Wanted: the fixed contact of a small signalling switch, which carries a wire at one end and a silver contact tip at the other. The circuit is at most 230 V and 0.1 A, with 1.2 A for a moment while the magnet coil that it feeds pulls in. Eight go into each product, 16,000 a year.

Measure from the wire screw's axis, along the strip.

- The wire has an M3 fork lug under an M3 x 5 screw.
- The strip lies on a plastic pedestal, 8 in diameter with a 5 mm bore under the screw. A rib 2.6 wide supports it from 3 to 10.
- A 2 mm plastic peg at 6.5 is melted over to hold it.
- The moving tip, 3 in diameter, meets it at 14 with about 1 N. Half of the contacts are met from above and half from below.
- A second contact lies parallel, 17 away; at least 5.5 of air is needed between them.

The current is small even at 1.2 A, so the screw thread matters more than the conducting section. In 1.5 mm brass an M3 thread would have only three turns. I draw a collar 0.6 mm down through the sheet, which gives 2.1 mm of thread, four turns, and saves a nut. The collar is 4.5 mm outside and drops into the pedestal's 5 mm bore.

The brass from the hole limits the collar's height. Round a 2.8 mm bore for a formed thread, a collar 1.3 mm high would need π/4 × (4.5² − 2.8²) × 1.3 = 12.7 mm³ of brass, and the hole yields at most π/4 × 2.8² × 1.5 = 9.2 mm³. At 0.6 mm high it takes 5.8 mm³, which leaves room for a 1.7 mm pilot hole. The thread must be formed, not cut.

The strip is 21 x 7 mm and runs from 4 mm behind the screw to 17 mm in front, so the 3 mm tip at 14 has 1.5 mm of metal beyond it. At 7 mm wide it leaves 10 mm to its neighbour.

A 2.2 mm hole takes the peg, which together with the collar keeps the strip from turning as the screw is tightened. The strip is symmetrical about its length, and the tip can be brazed to either face, so one piece serves both kinds of contact.

A die pierces, collars, taps and blanks it. It is silver plated after brazing.

The model, in build123d:

```python
"""Aux contact. A silvered strip, tapped M3 at the origin."""

from build123d import *

CUT = Mode.SUBTRACT
STAKE_PLAY = 0.2
AUX_THICK = 1.5
AUX_PEG = 2
AUX_PEG_IN = 6.5
AUX_STRIP = (21, 7)
AUX_COLLAR = 0.6  # drawn from a 1.7 pilot hole, whose brass makes no more; the thread is formed


def rectangle(width, height, radius=0):
    with BuildSketch() as shape:
        RectangleRounded(width, height, radius) if radius else Rectangle(width, height)
    return shape.sketch


def disc(diameter):
    with BuildSketch() as shape:
        Circle(diameter / 2)
    return shape.sketch


def prism(sketch, start, end, at=((0, 0),), draft=0, mode=Mode.ADD, blend=0):
    """Extrudes a sketch from one level to another at each place, narrowing by the draft as it goes; blend rounds its far end."""
    solid = extrude(sketch, abs(end - start), dir=(0, 0, 1), taper=draft, mode=Mode.PRIVATE).solid()
    if blend:
        solid = solid.fillet(blend, solid.edges().group_by(Axis.Z)[-1])
    with Locations(*[(x, y, start) for x, y in at]):
        add(solid if end > start else solid.mirror(Plane.XY), mode=mode)


def tapped_collars(size, sheet, height, at=((0, 0),)):
    """Holes drawn through to the back of a sheet that lies on z = 0."""
    prism(disc(size + sheet), 0, -height, at)
    prism(disc(size), -height, sheet, at, mode=CUT)


with BuildPart() as contact:
    prism(rectangle(*AUX_STRIP, 1), 0, AUX_THICK, [(-AUX_PEG_IN, 0)])
    tapped_collars(3, AUX_THICK, AUX_COLLAR)
    prism(disc(AUX_PEG + STAKE_PLAY), 0, AUX_THICK, [(-AUX_PEG_IN, 0)], mode=CUT)

result = contact.part
```
